A sewer crawler's left gear train, as seen from the front, runs between its frame and this part, which also carries the outer ends of three wheel axles. Datum: front axle centre in the frame's side face; x outward, y rearward, z up.
- Frame side: y = -42 to 380, z = -36 to 36.
- Axles at y = 0, 153, 306: 22 mm shafts, each with a needle bearing 28 x 10 and a seal 32 x 6. Bearing load 610 N.
- Gears and collars reach x = 7.7. Tip diameters are 48 on the axles and 39 on six idlers at y = 40.5, 76.5, 112.5, 193.5, 229.5, 265.5.
- Idler pins, 7.94 mm, are fixed in the frame and end at x = 12.05; their outer ends need support.
- Wheel hubs start at x = 24.5. The middle wheel's rubber tread, with a bore of 58 mm, reaches in to x = 20.5.
- A lift rail stands on the top edge: M5 screws at x = 6.65, y = 186, 215, 262, 293.
- Two M4 screws of a lifting post pass through at y = 70 and 86, z = 28.5.
- A gearbox plate, flush in the frame, reaches back to y = 361; this part keeps it in. Its outline blends a 52 mm circle round the rear axle with a 44 mm one round a countershaft at y = 339.1, z = 6.5.
- Grease inside, sewage outside; removable for service.

Bearing and seal together need 16.2 mm beyond the gears, but only at the axles. So the cover is a 16 mm plate with three 45 mm bosses that end at x = 24, half a millimetre short of the hubs.

It is milled from both sides in brass, which doesn't rust in sewage. The gear room is 7.8 mm deep, which leaves 0.1 mm beside the collars and 8.2 mm of wall. The six pins enter blind holes 0.04 mm larger than themselves, so the cover slides over all of them at once and comes off again. Behind each hole 3.45 mm of metal keeps the water out.

An O-ring groove runs round the gear room and the gearbox plate, and fifteen M4 screws outside it hold the joint. The rail's threads go into the solid top edge. A grease port enters from the nose, so the room can be filled with the cover on.

The part in CadQuery (millimetres):

```python
"""Left cover, drawn as the right one and mirrored.

The origin is on the front axle in the crawler's middle, so the frame's side face lies at x = -42.5, and outward is -x."""

import math
import cadquery as cq


def polar(radius, degrees, centre=(0, 0)):
    return centre[0] + radius * math.cos(math.radians(degrees)), centre[1] + radius * math.sin(math.radians(degrees))


PITCH = {2: 0.4, 2.5: 0.45, 3: 0.5, 4: 0.7, 5: 0.8, 6: 1, 8: 1.25}
CLEARANCE = {2: 2.4, 2.5: 2.9, 3: 3.4, 4: 4.5, 5: 5.5, 6: 6.6, 8: 9}
COUNTERBORE = {2.5: 5, 3: 6, 4: 8, 5: 10}
OUTER_NEEDLES = (22, 28, 10)
DOWEL_D = 7.94
GROOVE_W = 2.6
GROOVE_DEEP = 1.5
GROOVE_OUT = 2.5
LEAD_IN = 0.4
PLAY = 0.04
CUP_PRESS = 0.03
AXLE_PITCH = 153
AXLES = [(k * AXLE_PITCH, 0) for k in range(3)]
REAR_AXLE = AXLES[2]
CORE_X, COVER_X, BOSS_X, BOSS_D, BODY_Z = 42.5, 58.5, 66.5, 45, 36
NOSE_Y, REAR_Y, BROW_R, CHIN_R, COVER_R = -42, 380, 7, 25, 6
COVER_SCREW_Z, COVER_SEAT_X, COVER_DEEP_SEAT_X = 28.5, 54, 52.5
COVER_ROWS = (30, 110, 200, 1.5 * AXLE_PITCH, 276, 360)
UPPER_SCREWS = [(y, COVER_SCREW_Z) for y in COVER_ROWS]
LOWER_SCREWS = [(-34.5, 0), *[(y, -COVER_SCREW_Z) for y in sorted((AXLE_PITCH / 2, *COVER_ROWS))], (371, 0)]
GREASE_PORT, GREASE_WELL = (52, 21), polar(20.5, 125)  # the well, where the port opens into the gear case
TRAIN_M = 1.5
AXLE_TEETH = 30
IDLER_TEETH = 24
CASE_X = 50.3
IDLERS = [(y + TRAIN_M * ((AXLE_TEETH + IDLER_TEETH) / 2 + k * IDLER_TEETH), 0) for y, _ in AXLES[:2] for k in range(3)]
IDLER_PIN_X = 35.5
IDLER_PIN_L = 19.05
AXLE_D = OUTER_NEEDLES[0]
AXLE_SEAL = (AXLE_D, 32, 6)
SEAL_X = BOSS_X - AXLE_SEAL[2]
CHANGE_M = 1.25
HIGH_TEETH = 27
CHANGE_CENTRES = CHANGE_M * HIGH_TEETH
GEAR_WINDOW = (26, 22)
WORM_Z = -18.5
WORM_D = 15
WHEEL_TEETH = 28
WORM_CENTRES = (WORM_D + CHANGE_M * WHEEL_TEETH) / 2
COUNTER_AT = math.degrees(math.asin((WORM_Z + WORM_CENTRES) / CHANGE_CENTRES))
COUNTER = polar(CHANGE_CENTRES, COUNTER_AT, REAR_AXLE)
SPOOL = (78, 55)
POST_SCREWS = [(SPOOL[0] + side * 8, COVER_SCREW_Z) for side in (-1, 1)]
ARM_X = 46
TONGUE_T = 6.3
RAIL_X = ARM_X + TONGUE_T / 2
RAIL_SCREWS = (186, 215, 262, 293)
TURN = {"+X": (0, 90, 0), "-X": (0, -90, 0), "-Y": (90, 0, 0), "+Z": (0, 0, 0)}


def on(way, level, *points):
    """Places on a face that looks along way, at that level; a point gives the two other coordinates."""
    k = "XYZ".index(way[1])
    return [cq.Location((*p[:k], level, *p[k:]), TURN[way]) for p in points]


def cutter(*corners):
    """A round tool from the corners (diameter, z) of its half section."""
    outline = [(0, corners[0][1]), *[(d / 2, z) for d, z in corners]]
    return cq.Workplane("XZ").polyline(outline).close().revolve(360, (0, 0), (0, 1))


def hole(d, depth):
    return cutter((d, 0), (d, -depth), (0, -depth))


def seat(d, depth):
    """A bored or reamed hole with its lead-in."""
    return cutter((d + 2 * LEAD_IN, 0), (d, -LEAD_IN), (d, -depth), (0, -depth))


def tapped(d, engaged):
    """A blind tapped hole for a screw that enters so far."""
    pitch = PITCH[d]
    core, thread = round(d - pitch + 0.001, 2 if d < 3 else 1), engaged + 1.5 * pitch
    drilled = thread + 1.5 * pitch + 0.1
    return cutter((d, 0), (d, -thread), (core, -thread), (core, -drilled), (0, -drilled - 0.3 * core))


def port(d, thread, depth):
    """A way through a wall, with a thread of 1 mm pitch at its mouth."""
    return cutter((d, 0), (d, -thread), (d - 1, -thread), (d - 1, -depth), (0, -depth - 0.3 * (d - 1)))


def counterbored(d, grip, above):
    """A cap screw's hole, from the face that its head bears on."""
    return cutter((COUNTERBORE[d], above), (COUNTERBORE[d], 0), (CLEARANCE[d], 0), (CLEARANCE[d], -grip), (0, -grip))


def drill(body, tool, places):
    return body.cut(cq.Compound.makeCompound([tool.val().moved(place) for place in places]))


def side_plane(level):
    return cq.Workplane("YZ", origin=(level, 0, 0))


def disc(radius, centre, deep):
    return side_plane(CORE_X).moveTo(*centre).circle(radius).extrude(deep)


def gear_room(radii, deep, out=0):
    """Two circles, about a drive axle and its countershaft, blended."""
    wide = radii[0] + out
    return (
        disc(wide, REAR_AXLE, deep)
        .union(disc(radii[1] + out, COUNTER, deep))
        .edges("|X")
        .filter(lambda e: abs(math.dist((e.Center().y, e.Center().z), REAR_AXLE) - wide) < 0.01)
        .fillet(8 - out)
    )


def train_room(deep, window=False, out=0):
    """Room for a side's gears, widened by out; the cover's seal also takes in the gearbox's window."""
    wide, narrow = TRAIN_M * (AXLE_TEETH / 2 + 2) + out, TRAIN_M * (IDLER_TEETH / 2 + 2) + out
    room = side_plane(CORE_X).moveTo(REAR_AXLE[0] / 2, 0).rect(REAR_AXLE[0], 2 * narrow).extrude(deep)
    for axle in AXLES[:2]:
        room = room.union(disc(wide, axle, deep))
    room = room.union(gear_room(GEAR_WINDOW, deep, out) if window else disc(wide, REAR_AXLE, deep))
    return (
        room.edges("|X")
        .filter(lambda e: abs(abs(e.Center().z) - narrow) < 0.01 and e.Center().y < REAR_AXLE[0])
        .fillet(8 - out)
    )


def groove():
    """The O-ring groove round the cover's opening."""
    outer = train_room(GROOVE_DEEP, window=True, out=GROOVE_OUT + GROOVE_W / 2)
    return outer.cut(train_room(GROOVE_DEEP, window=True, out=GROOVE_OUT - GROOVE_W / 2))


def make_right_cover():
    cover = (
        side_plane(CORE_X)
        .moveTo((NOSE_Y + REAR_Y) / 2, 0)
        .rect(REAR_Y - NOSE_Y, 2 * BODY_Z)
        .extrude(COVER_X - CORE_X)
        .edges("|X and <Y and <Z")
        .fillet(CHIN_R)
        .edges("|X and <Y and >Z")
        .fillet(BROW_R)
        .faces(">X")
        .edges("not >Y")
        .fillet(COVER_R)
    )
    bosses = side_plane(COVER_X).pushPoints(AXLES).circle(BOSS_D / 2).extrude(BOSS_X - COVER_X)
    cover = cover.union(bosses).faces(">X").edges().fillet(2)
    cover = cover.cut(train_room(CASE_X - CORE_X)).cut(groove())
    cover = drill(cover, seat(OUTER_NEEDLES[1] - CUP_PRESS, SEAL_X - CASE_X), on("-X", CASE_X, *AXLES))
    cover = drill(cover, seat(*AXLE_SEAL[1:]), on("+X", BOSS_X, *AXLES))  # lip seal 22 x 32 x 6
    cover = drill(cover, seat(DOWEL_D + PLAY, IDLER_PIN_X + IDLER_PIN_L + 0.5 - CASE_X), on("-X", CASE_X, *IDLERS))  # a slip fit, so that the cover goes onto all six pins, and comes off
    cover = drill(cover, hole(9, 3), on("-X", CASE_X, GREASE_WELL))
    cover = drill(cover, counterbored(4, COVER_SEAT_X - CORE_X, 6), on("+X", COVER_SEAT_X, *UPPER_SCREWS))
    cover = drill(cover, counterbored(4, COVER_DEEP_SEAT_X - CORE_X, 6), on("+X", COVER_DEEP_SEAT_X, *LOWER_SCREWS))
    cover = drill(cover, hole(CLEARANCE[4], COVER_X - CORE_X), on("+X", COVER_X, *POST_SCREWS))
    cover = drill(cover, tapped(5, 6.5), on("+Z", BODY_Z, *[(RAIL_X, y) for y in RAIL_SCREWS]))
    cover = drill(cover, port(6, 9, 32), on("-Y", NOSE_Y, GREASE_PORT))  # M6 grease port
    return cover


result = make_right_cover().mirror("YZ")
```
